The base of a desktop laser marker stands on a shop counter and carries the work and the column. Measure from the middle of the marking field, x right and y back. Phones of 165 x 80 must lie fully on it, either way. Fixtures use M4 threads: two grids, 2 across by 3 deep, pitch 12.5 x 10, centred at (-31.5, 50) and (43.5, 50); singles at (-63.5, 60), (-31.5, 60), (-45.5, 79) and (-29.5, 79), and those four again after half a turn. The column, 74 wide with 6 mm side walls, stands at y 166 to 200. Rubber feet 3 high sit at (±100, 115), (±100, -78) and (0, 193). Work weighs up to 5 kg. A 50 N hand on the head tips the column forward with 50 x 0.166 = 8.3 N m; the head's weight adds an estimated 2.7. Make 2,000 a year.

The work needs a flat face with 20 tapped holes, so this is a plate of 6061-T6, milled and drilled. At 6 mm thick it gives each M4 screw 1.5 diameters of thread. Between feet 200 apart, 5 kg bends it by 49 x 200³/(48 x 69,000 x 5,270) = 0.02 mm.

It is 230 wide and reaches 93 ahead of the field's middle, so a phone lying front to back keeps 10 mm to the edge. The rear corners are cut off toward an end 80 wide, which still carries the whole column.

Four M3 screws come up from below into the column's walls. The rear pair stands 22 behind the column's front edge and takes at most 11,000/(2 x 22) = 250 N each. The heads are countersunk, because a 3 mm cap head would touch the counter under 3 mm feet.

CAD program (FreeCAD, mm):

```python
"""Base."""

import FreeCAD as App
import Part
from FreeCAD import Vector

BASE_W, BASE_L, BASE_T = 230, 293, 6
BASE_REAR_W, BASE_SHOULDER = 80, 75.5
BASE_FRONT_R, BASE_SHOULDER_R, BASE_REAR_R, BASE_CHAMFER = 18, 20, 6, 0.3
LENS_Y = -200  # middle of the marking field
FIXTURE_THREAD = 4
FIXTURE_SET = [(-63.5, 60), (-31.5, 60), (-45.5, 79), (-29.5, 79)]  # repeated after half a turn about the middle of the field
FIXTURE_GRIDS, FIXTURE_PITCH = [(-31.5, -150), (43.5, -150)], (12.5, 10)
FIXTURE_HOLES = [(turn * x, LENS_Y + turn * y) for turn in (-1, 1) for x, y in FIXTURE_SET]
FIXTURE_HOLES += [(x + i * FIXTURE_PITCH[0], y + k * FIXTURE_PITCH[1]) for x, y in FIXTURE_GRIDS for i in (-0.5, 0.5) for k in (-1, 0, 1)]
COLUMN_W = 74
COLUMN_SIDE = 6
COLUMN_IN = COLUMN_W / 2 - COLUMN_SIDE
COLUMN_WALL_X = COLUMN_IN + COLUMN_SIDE / 2
BASE_SCREW_Y = (-12, -28)
CLEARANCE = {2: 2.2, 2.5: 2.9, 3: 3.4, 4: 4.5, 5: 5.5}
SUNK_HEAD = 2.24  # x d
SIDES = (-1, 1)
BASE_SCREW_D = 3
BASE_SCREWS = [Vector(side * COLUMN_WALL_X, y, -BASE_T) for side in SIDES for y in BASE_SCREW_Y]


def clearance_hole(d, point, depth):
    """A hole that a screw passes from below, with its countersink."""
    size = (SUNK_HEAD - 1) * d / 2
    hole = Part.makeCylinder(CLEARANCE[d] / 2, depth, point)
    return hole.fuse(Part.makeCone(d / 2 + size, d / 2, size, point))


half = [(BASE_W / 2, -BASE_L), (BASE_W / 2, -BASE_SHOULDER), (BASE_REAR_W / 2, 0)]
points = [Vector(x, y, 0) for x, y in half + [(-x, y) for x, y in reversed(half)]]
plan = Part.Face(Part.makePolygon(points + points[:1]))
base = plan.extrude(Vector(0, 0, -BASE_T))

# upright edges, at half the thickness
for y, radius in ((-BASE_SHOULDER, BASE_SHOULDER_R), (-BASE_L, BASE_FRONT_R), (0, BASE_REAR_R)):
    corners = [e for e in base.Edges
               if abs(e.CenterOfMass.z + BASE_T / 2) < 0.01 and abs(e.CenterOfMass.y - y) < 0.01]
    base = base.makeFillet(radius, corners)

# outlines of the top and the bottom
rims = [e for e in base.Edges if abs(e.CenterOfMass.z + BASE_T / 2) > BASE_T / 4]
base = base.makeChamfer(BASE_CHAMFER, rims)

holes = [Part.makeCylinder(FIXTURE_THREAD / 2, BASE_T + 2, Vector(x, y, -BASE_T - 1)) for x, y in FIXTURE_HOLES]
holes += [clearance_hole(BASE_SCREW_D, point, BASE_T) for point in BASE_SCREWS]
base = base.cut(holes).removeSplitter()

result = base
Part.show(result)
```
